Job: turn an actuator's screw motion into thrust, and keep the rod from spinning. 6,000 a year.

The screw is a greased steel Tr18x4. The rod is a steel tube with an M24x1 thread in its end, 27 mm outside; a 7 mm jam nut on the same thread locks it. Rated thrust is 10 kN, with 14 kN and 21 N m when the overload clutch slips.

The nut slides in an aluminium tube with three tracks at 0, 180 and 270 degrees. Each is 11.8 mm wide between ribs that begin 15 mm from the axis, and its floor is at 19.8 mm. At 90 degrees, switches begin 15.2 mm from the axis. A plastic liner, 1.6 mm thick and about 20 mm long, slips on from the front and must be held at its rear. 3 mm beyond full extension an emergency stop, a steel washer with a flat face 20.4 mm across, meets the front face. The screw's thread ends 8 mm before this washer. The stroke leaves 55 mm of length.

Sliding under load on steel asks for bronze, so I use phosphor bronze bar. Both threads are cut in one chucking, which keeps rod and screw in line. The lugs are then milled.

At 50 mm long the nut holds 12.5 turns of about 100 mm² each, which is 8 MPa at 10 kN. At full extension its front 5 mm run off the screw's thread, which leaves about 11 turns and 9 MPa.

From the rear there is a 29 mm flange, 3 mm thick, which holds the liner and clears the switches by 0.7 mm. Then come 20 mm with three lugs, 8 mm wide and 35.6 mm across, which leave room for the liner in each track. At 21 N m each lug pushes with some 430 N, about 9 MPa on its flat flank. Roots of 4 mm radius blend the lugs into the 26 mm body.

The last 27 mm take jam nut and rod, after a 22.4 mm relief. There, even the full 14 kN on 125 mm² is 112 MPa.

The emergency stop is the weak point: up to 240 MPa on the front face outside the thread, acceptable only as a rare event.

CAD program (CadQuery, mm):

```python
"""Drive nut."""

from math import hypot, radians, tan
import cadquery as cq


def lean(length, angle):
    return length * tan(radians(angle))


OVERTRAVEL = 3  # from each limit switch to its hard stop
TRACKS = (0, 180, 270)
HUB_END_Z = 33
SCREW_D, LEAD, FLANK, THREAD_CLEAR, THREAD_PLAY = 18, 4, 15, 0.25, 0.1
PITCH_D = SCREW_D - LEAD / 2
THREAD_RELIEF = (13.2, 7)
THREAD_Z = HUB_END_Z + THREAD_RELIEF[1]
NUT_Z = HUB_END_Z + OVERTRAVEL + 1.5  # with the rod in; even at its hard stop the nut stays 1.5 mm clear of the hub that carries the screw's bush
NUT_FLANGE, NUT_SEAT_D, GUIDE_L, NUT_SPIGOT = (29, 3), 26, 20, 27
LUG_W, LUG_D, LUG_ROOT = 8, 35.6, 4  # three bronze lugs take the screw's torque into the tube's tracks
NUT_L = NUT_FLANGE[1] + GUIDE_L + NUT_SPIGOT
ROD_THREAD = 24
ROD_RELIEF = (22.4, 2)


def groove_width(floor_d):
    """Width of a trapezoidal thread's groove at its floor."""
    return LEAD / 2 + THREAD_PLAY - lean(abs(floor_d - PITCH_D), FLANK)


def thread_turn(floor_d, mouth_d):
    """One turn of a trapezoidal groove, whose middle crosses +x at z = 0."""
    half = [(d / 2, groove_width(floor_d) / 2 + lean(abs(d - floor_d) / 2, FLANK)) for d in (floor_d, mouth_d)]
    helix = cq.Wire.makeHelix(LEAD, LEAD, PITCH_D / 2)
    return (
        cq.Workplane("XZ")
        .polyline(half + [(r, -z) for r, z in half[::-1]])
        .close()
        .sweep(helix, isFrenet=True)
    )


def lugged(length, z=0):
    """The drive nut's section with its three lugs, over a length from z."""
    body = cq.Workplane("XY", origin=(0, 0, z)).circle(NUT_SEAT_D / 2).extrude(length)
    lug = cq.Workplane("XY", origin=(0, 0, z)).box(LUG_D, LUG_W, length, centered=(False, True, False))
    for angle in TRACKS:
        body = body.union(lug.rotate((0, 0, 0), (0, 0, 1), angle))
    return (
        body.edges("|Z")
        .filter(lambda e: abs(hypot(e.Center().x, e.Center().y) - NUT_SEAT_D / 2) < 0.01)
        .fillet(LUG_ROOT)
    )


(flange_d, flange), shoulder, bore = NUT_FLANGE, NUT_FLANGE[1] + GUIDE_L, SCREW_D - LEAD
NUT_PHASE = (THREAD_Z + LEAD / 2 - NUT_Z) % LEAD  # where the nut's groove crosses +x

nut = (
    cq.Workplane("XZ")
    .polyline([
        (bore / 2 + 1, 0),
        (flange_d / 2 - 0.4, 0),
        (flange_d / 2, 0.4),
        (flange_d / 2, flange),
        (LUG_D / 2, flange),
        (LUG_D / 2, shoulder - 0.4),
        (LUG_D / 2 - 0.4, shoulder),
        (ROD_RELIEF[0] / 2, shoulder),
        (ROD_RELIEF[0] / 2, shoulder + ROD_RELIEF[1]),
        (ROD_THREAD / 2, shoulder + ROD_RELIEF[1]),
        (ROD_THREAD / 2, NUT_L - 0.7),
        (ROD_THREAD / 2 - 0.7, NUT_L),
        (bore / 2 + 1, NUT_L),
        (bore / 2, NUT_L - 1),
        (bore / 2, 1),
    ])
    .close()
    .revolve(360, (0, 0, 0), (0, 1, 0))
)

around_lugs = (
    cq.Workplane("XY", origin=(0, 0, flange))
    .circle(LUG_D)
    .extrude(GUIDE_L)
    .cut(lugged(GUIDE_L, flange))
)
nut = nut.cut(around_lugs)

turn = thread_turn(SCREW_D + 2 * THREAD_CLEAR, SCREW_D - LEAD - 0.4).solids().val()
turns = [turn.moved(cq.Location((0, 0, NUT_PHASE + k * LEAD))) for k in range(-2, int(NUT_L / LEAD) + 1)]
nut = cq.Workplane(obj=nut.val().cut(*turns).clean())

result = nut
```
